Part of a robot vacuum's touch sensing: it passes the bumper's movement to an optical switch, and pushes the bumper back out.

- Datum: body axis; x forward, y left. Heights are from the lever's mid-plane.
- Pivot: a fixed post at (152, 32), 4.5 to 4.65 across, with 6.3 of height between its shoulder and a washer.
- Bumper: inner wall of radius 171.6, touched near (157, 70). It moves 4 back, and comes down from above at assembly.
- Switch: a slot 4 high, centred on the mid-plane, at y 63 to 69, open toward the front at x 141. Its beam is at about x 137.
- Spring: 5 outside, 4 inside, along x at y 47, from x 128 to 146; about 3 N.
- A fixed stop has its front face at x 149.8, y 20 to 25. It must hold the lever while the bumper is off.
- Never greased; 300,000 a year, and as many mirrored.

Running dry on a plastic post and against a plastic bumper calls for acetal, moulded in one piece.

Everything is laid about one mid-plane, where the mould parts. So the round peg for the spring, 3 across and 5 long, comes out without a slide.

The arm is 3 thick. Its hub is 6 high, which steadies it on the post, and has a 5 mm bore for free running. The nose has a radius of 4.4, so that it just touches the bumper's wall at rest. A 1.2 chamfer on its top lets the descending bumper push it aside.

A flag 1.4 thick enters the 4 mm slot and ends at x 138.5. It cuts the beam after 1.5 of movement, well before the bumper's 4 are used up. Inboard of the pivot a short tail, 4 wide, meets the fixed stop, so the spring can't throw the lever out before the bumper is on.

The part in build123d (millimetres):

```python
"""Left lever."""

from math import acos, atan2, cos, degrees, dist, hypot, radians, sin
from build123d import *

DRAFT = 1


def polar(r, angle, about=(0, 0)):
    return about[0] + r * cos(radians(angle)), about[1] + r * sin(radians(angle))


def bearing_to(a, b):
    return degrees(atan2(b[1] - a[1], b[0] - a[0]))


R_BODY = 174
Z_SKIRT = 20
LEVER_PIVOT, LEVER_NOSE, LEVER_Z, LEVER_SPRING_Y, LEVER_TAIL, FORK_AT = (152, 32), (152.8, 68), 37, 47, 20.5, (124, 66)


def rect(x0, x1, y0, y1, r=0):
    with BuildSketch() as s:
        with Locations(((x0 + x1) / 2, (y0 + y1) / 2)):
            RectangleRounded(abs(x1 - x0), abs(y1 - y0), r) if r else Rectangle(abs(x1 - x0), abs(y1 - y0))
    return s.sketch


def disc(d, points=((0, 0),)):
    with BuildSketch() as s:
        with Locations(*points):
            Circle(d / 2)
    return s.sketch


def poly(*points):
    """An outline through (x, y) or (x, y, corner radius)."""
    turning = sum(a[0] * b[1] - b[0] * a[1] for a, b in zip(points, points[1:] + points[:1]))
    with BuildSketch() as s:
        Polygon(*[p[:2] for p in points][::1 if turning > 0 else -1], align=None)
        for x, y, r in (p for p in points if len(p) == 3):
            fillet(s.vertices().sort_by_distance((x, y, 0))[0], r)
    return s.sketch


def hull(*circles):
    """A band round circles (centre, radius), given anticlockwise."""
    pairs = list(zip(circles, circles[1:] + circles[:1]))
    out = [bearing_to(a, b) - degrees(acos((ra - rb) / dist(a, b))) for (a, ra), (b, rb) in pairs]
    with BuildSketch() as s:
        with BuildLine():
            for k, ((a, ra), (b, rb)) in enumerate(pairs):
                ThreePointArc(polar(ra, out[k - 1], a), polar(ra, out[k - 1] + (out[k] - out[k - 1]) % 360 / 2, a), polar(ra, out[k], a))
                Line(polar(ra, out[k], a), polar(rb, out[k], b))
        make_face()
    return s.sketch


def prism(plan, z0, z1, draft=0, on=Plane.XY):
    """The plan extruded from z0, where it has its size, to z1, narrowing by the draft."""
    way, solids = on.z_dir * (1 if z1 > z0 else -1), []
    for face in plan.faces():
        solid = Solid.extrude(on.offset(z0) * face, way * abs(z1 - z0))
        if draft:
            walls = [f for f in solid.faces() if abs(f.normal_at().dot(way)) < 0.5]
            solid = solid.draft(walls, Plane(on.offset(z0).origin, z_dir=way), draft)
        solids.append(solid)
    return solids[0] if len(solids) == 1 else Part(Compound(solids).wrapped)


def pad(plan, z0, z1, draft=DRAFT, on=Plane.XY):
    add(prism(plan, z0, z1, draft, on))


def pocket(plan, z0, z1, draft=DRAFT, on=Plane.XY):
    add(prism(plan, z0, z1, draft, on), mode=Mode.SUBTRACT)


def holes(d, points, z0, z1, on=Plane.XY):
    pocket(disc(d, points), z0, z1, 0, on)


def revolved(*profile, start=0, angle=360):
    """An outline of (radius, z) turned about Z."""
    return Solid.revolve((Plane.XZ * poly(*profile).face()).rotate(Axis.Z, start), angle, Axis.Z)


def spin(*profile, at=((0, 0),), mode=Mode.ADD, **arc):
    solid = revolved(*profile, **arc)
    with Locations(*at):
        add(solid, mode=mode)


def handed(part, side, own=-1, about=Plane.XZ):
    """The piece for that side, from the one that is drawn."""
    return part if side == own else part.mirror(about)


side = 1

(px, py), (nx, ny) = LEVER_PIVOT, LEVER_NOSE
nose = R_BODY - 2.2 - (LEVER_Z + 0.3 - Z_SKIRT) * 0.01 - hypot(nx, ny)
with BuildPart() as p:
    pad(hull((LEVER_PIVOT, 4.4), (LEVER_NOSE, 3)) + rect(px - 2, px + 2, LEVER_TAIL, py), -1.5, 1.5, 0)  # the tail stops it 0.6 proud while the bumper is off
    spin((0, -1.5), (nose, -1.5), (nose, 0.3), (nose - 1.2, 1.5), (0, 1.5), at=[LEVER_NOSE])  # the bumper's foot cams it in over this chamfer
    pad(disc(8.6, [LEVER_PIVOT]), -3, 3, 0)
    pad(rect(138.5, nx, FORK_AT[1] - 2, FORK_AT[1] + 2), -0.7, 0.7, 0)  # the flag moves 3.8, and cuts the fork's beam after 1.5
    pad(rect(146, px, LEVER_SPRING_Y - 3, LEVER_SPRING_Y + 3), -1.5, 1.5, 0)
    pad(disc(3, [(LEVER_SPRING_Y, 0)]), 141, 146, 0, Plane.YZ)
    holes(5, [LEVER_PIVOT], -3, 3)

result = handed(p.part, side, 1)
```
